Backbone of a driverless floor vehicle that lifts 1,000 kg. Datum: vehicle's middle at floor level; X across, Y rearward, Z up. 100 a year, indoors.
- Battery 376 wide slides in from the front on strips (M4 at x = ±140, y = -198, -468, -738), a controls drawer 386 wide from the rear, on welded rails 10 high that keep its underside at z = 50, above the bends.
- Castor wheels at y = ±620 swing to x = ±204.
- Two 80 mm square motors lie across at y = 0, axis z = 100, inner ends at x = ±65; they move 10 up and down and are fitted from below.
- The lift (17 kN at most) stands at z = 322 on four welded pads, 70 x 140 x 12, at x = ±242, y = 474 and -460, drilled through after welding at x = ±262, at the middle and 54 either way.
- Lift gears' guard: down to z = 295 from y = 570 rearward, out to x = ±232.
- Cross walls at y = -130 and 180.
- A floor camera looks down at the middle; M5 at (±18, ±80).
- Hands must reach the battery's sides.
- Nothing below z = 30.

The width is squeezed from both sides: the drawer needs 386 inside, and the castors leave 408 outside. A 5 mm sheet folded to 400 outside gives 390 inside, 2 mm beside the drawer and 4 to the castors. One laser-cut S355 blank with four bends makes a top hat 1,540 long, whose flanges at z = 310 carry the lift's pads just outside the walls.

The motors come in from below, so floor and walls are cut away for 190 mm at the middle, up to z = 178. A 100 mm spine remains in the floor, 15 clear of the motors, with a 50 mm window for the camera. At the rear, flanges and wall tops are cut down to z = 285, 10 below the gear guard.

Slots in the floor set the cross walls before welding. Holes of 16 in the flanges let drill, tap and reamer run out under the pads. A 190 x 110 opening in each wall gives a hand access to the battery.

CAD program (build123d, mm):

```python
"""Tub. Top-hat backbone: battery bay, drive bay and electrical bay."""

import math
from build123d import *

EDGE_BREAK = 0.3
TUB_T, TUB_R, TUB_X, TUB_Y, TUB_Z, TUB_TOP, FLANGE_X = 5, 10, 200, 770, 35, 310, 285
BAY_Y, BAY_Z, SPINE_X = 95, 178, 50  # openings for the drive units
GEAR_BAY_Y, GEAR_BAY_Z = 565, 285  # room for the lift's gears
PAD_X = 242
PAD_Y = (474, -460)
PAD_HOLE_X, PAD_PITCH, PAD_RELIEF = 20, 108, 16
BULKHEAD_Y = (-130, 180)
TAB_X, TAB_W, TAB_PLAY = 100, 30, 0.3  # tabs in laser-cut slots set the bulkheads before they are welded
READER_FOOT = 80
READER_PITCH = 36
SLIDE_X = 140
SLIDE_Y = -468
SLIDE_PITCH = 270
X = Vector(1, 0, 0)
Z = Vector(0, 0, 1)
SIDES = (1, -1)


def grid(dx, dy, centre=(0, 0)):
    """Corners of a rectangle, or the ends of a line if one side is 0."""
    return [(centre[0] + a, centre[1] + b) for a in sorted({-dx / 2, dx / 2}) for b in sorted({-dy / 2, dy / 2})]


def outline(*corners):
    """A face through corners (x, y) or (x, y, radius)."""
    points, ends, edges = [Vector(c[0], c[1]) for c in corners], [], []
    for k, corner in enumerate(corners):
        here, radius = points[k], corner[2] if len(corner) > 2 else 0
        back, on = (points[k - 1] - here).normalized(), (points[(k + 1) % len(points)] - here).normalized()
        half = math.radians(back.get_angle(on)) / 2
        ends.append((here + back * (radius / math.tan(half)), here + on * (radius / math.tan(half))))
        if radius:
            edges.append(Edge.make_three_point_arc(ends[-1][0], here + (back + on).normalized() * (radius / math.sin(half) - radius), ends[-1][1]))
    edges += [Edge.make_line(a[1], b[0]) for a, b in zip(ends, ends[1:] + ends[:1]) if (a[1] - b[0]).length > 1e-6]
    face = Face(Wire(edges))
    return face if face.normal_at().Z > 0 else -face


def strip(line, thickness, radius=0):
    """Section of a bent sheet: it lies to the left of the line. A corner (x, y, r) has its own inside radius."""
    points = [Vector(p[0], p[1]) for p in line]
    ways = [(b - a).normalized() for a, b in zip(points, points[1:])]
    near, far = [], []
    for k, here in enumerate(points):
        before, after = ways[max(k - 1, 0)], ways[min(k, len(ways) - 1)]
        shifted = here + Z.cross(before + after) * (thickness / (1 + before.dot(after)))
        inside, turn = line[k][2] if len(line[k]) > 2 else radius, before.cross(after).Z
        radii = (0, 0) if abs(turn) < 1e-9 else (inside + thickness, inside) if turn > 0 else (inside, inside + thickness)
        near.append((here.X, here.Y, radii[0]))
        far.append((shifted.X, shifted.Y, radii[1]))
    return outline(*near, *far[::-1])


def break_edges(sheet, thickness, size):
    """Chamfers the edges where both faces of a sheet or plate meet its cuts. A size of 0 leaves it as it comes off the laser."""
    if size:
        cuts = sheet.faces().filter_by(lambda face: 2 * face.area < thickness * face.outer_wire().length)
        on_faces = set((sheet.faces() - cuts).edges())
        chamfer([edge for edge in cuts.edges() if edge in on_faces], size)


BASE_DOWELS = [(s * (PAD_X + PAD_HOLE_X), y) for y in PAD_Y for s in SIDES]
BASE_BOLTS = [p for dowel in BASE_DOWELS for p in grid(0, PAD_PITCH, dowel)]
TABS = grid(2 * TAB_X, 0)
READER_FEET = grid(READER_PITCH, 2 * READER_FOOT)
SLIDES = grid(2 * SLIDE_X, 0, (0, SLIDE_Y))
SLIDE_SCREWS = [(0, k * SLIDE_PITCH) for k in (-1, 0, 1)]
SLIDE_HOLES = [(x, y + along) for x, y in SLIDES for _, along in SLIDE_SCREWS]
edge = EDGE_BREAK

under = TUB_TOP - TUB_T
with BuildPart() as tub:
    hat = [(-FLANGE_X, under), (-TUB_X, under), (-TUB_X, TUB_Z), (TUB_X, TUB_Z), (TUB_X, under), (FLANGE_X, under)]
    extrude(Plane.XZ * strip(hat, TUB_T, TUB_R), amount=TUB_Y, both=True)
    arch = outline((-BAY_Y, 0), (BAY_Y, 0), (BAY_Y, BAY_Z, 40), (-BAY_Y, BAY_Z, 40))
    for s in SIDES:
        extrude(Plane.YZ.offset(s * SPINE_X) * arch, amount=TUB_X, dir=X * s, mode=Mode.SUBTRACT)
    with BuildSketch(Plane.YZ):
        with Locations((-305, 150)):  # hand holes to the battery behind the side doors; the walls by the castors are closed
            RectangleRounded(190, 110, 30)
        add(outline((GEAR_BAY_Y, GEAR_BAY_Z, 10), (TUB_Y, GEAR_BAY_Z), (TUB_Y, TUB_TOP), (GEAR_BAY_Y, TUB_TOP)))
    extrude(amount=FLANGE_X, both=True, mode=Mode.SUBTRACT)
    with BuildSketch(Plane.XY.offset(TUB_Z)):
        Circle(25)  # floor window
        with Locations([(x, y) for x, _ in TABS for y in BULKHEAD_Y]):
            Rectangle(TAB_W + TAB_PLAY, TUB_T + TAB_PLAY)
    extrude(amount=TUB_T, mode=Mode.SUBTRACT)
    with Locations((0, 0, TUB_TOP)), Locations(BASE_BOLTS + BASE_DOWELS):  # room for tap and reamer under the pads
        Hole(PAD_RELIEF / 2, TUB_T)
    break_edges(tub, TUB_T, edge)
    for holes, d in ((SLIDE_HOLES, 4), (READER_FEET, 5)):  # tapped
        with Locations(holes):
            Hole(d / 2)

result = tub.part
```
